- Holds the bearings of a bevel shaft in a robot's wrist, as a unit built on the bench.
- Datum: the wrist casting's joint face, inward positive, in mm.
- Casting: bore 110 from 0 to 6, bore 96 from 6 to 56, then as cast, about 99, to 152.
- The reducer that meets this face has a recess 110 across and 4 deep; the wrist is to be centred in it.
- Two taper roller bearings 40 × 68 × 19, from 94 to 113 and 133 to 152; their outer rings need support on the sides that face each other.
- Seal 45 × 72 × 8 from -3 to 5.
- A lock nut at 85 to 94 has a grub screw in its rim, at 88.5, to be tightened from the side before the unit goes in.
- Tooth force 1.1 kN at peak, 2,700 rpm, in grease.
- 1,000 a year.

The bearings sit deep in a cast bore that is machined only 56 mm in. A boring bar could reach their places, but the shaft's bevel gear, 94 mm across, sits beyond them and has to come in through this bore, so the casting can't narrow to 68 mm seats. So a steel sleeve, filled on the bench, brings its own accurate seats there and is held where the casting is bored. I turn it from C45 hollow bar and grind both bearing seats in line.

Outside, 48 mm of its length is 0.05 over the 96 mm bore and is pressed in. Further in it is 94 mm across, clear of the rough casting by 2.5. A 110 mm collar, 9 long, fills the casting's counterbore and stands 3 proud, so it centres the wrist in the reducer's recess and still stops 1 short of its floor.

Inside, a rib with a 60 mm bore, 20 wide, supports the two outer rings on their facing sides. The bore behind the first seat is 69.5, so that bearing slides through freely before it is pressed home. The wall round the bearings is 13 mm, stiff for a force of 1.1 kN. A 6 mm cross hole lets the key reach the nut's grub screw.

The model, in CadQuery:

```python
"""Bearing cartridge. z runs inward, but counts from the wrist's centre: the casting's joint face, the brief's datum, is at z = -210."""

import cadquery as cq

EDGE_BREAK = 0.5
SLIP = 0.06
TIGHT = 0.012
ROLL_FACE = -210


def steps(start, *lands, bore=False):
    """The contour (r, z) of lands (diameter, z where it ends), with its sharp edges broken."""
    sign, contour = -1 if bore else 1, []
    for k, (d, end) in enumerate(lands):
        r = d / 2
        proud = [not 0 <= n < len(lands) or sign * (d - lands[n][0]) > 2 * EDGE_BREAK for n in (k - 1, k + 1)]
        contour += [(r - sign * EDGE_BREAK, start), (r, start + EDGE_BREAK)] if proud[0] else [(r, start)]
        contour += [(r, end - EDGE_BREAK), (r - sign * EDGE_BREAK, end)] if proud[1] else [(r, end)]
        start = end
    return contour


def bores(start, *lands):
    return steps(start, *lands, bore=True)


CARTRIDGE_D = 96
CARTRIDGE_PRESS, CARTRIDGE_MOUTH = CARTRIDGE_D + 0.05, ROLL_FACE - 3  # its collar centres the wrist, and stays 1 short of the floor of the roll reducer's recess
outside = steps(CARTRIDGE_MOUTH, (110 - SLIP, ROLL_FACE + 6), (CARTRIDGE_PRESS, -156), (94, -60))
inside = bores(CARTRIDGE_MOUTH, (72, CARTRIDGE_MOUTH + 8), (69.5, -118), (68 - TIGHT, -97), (60, -77), (68 - TIGHT, -60))
NUT_AT, NUT_GRUB = -125, 3.5

piece = (
    cq.Workplane("XZ")
    .polyline(outside + inside[::-1])
    .close()
    .revolve(360, (0, 0, 0), (0, 1, 0))
)

# the key reaches the lock nut's grub screw through it, before the cartridge is pressed in
key_hole = (
    cq.Workplane("YZ", origin=(47 + 0.2, 0, NUT_AT + NUT_GRUB))
    .circle(6 / 2)
    .extrude(-(15 + 0.2))
)

result = piece.cut(key_hole)
```
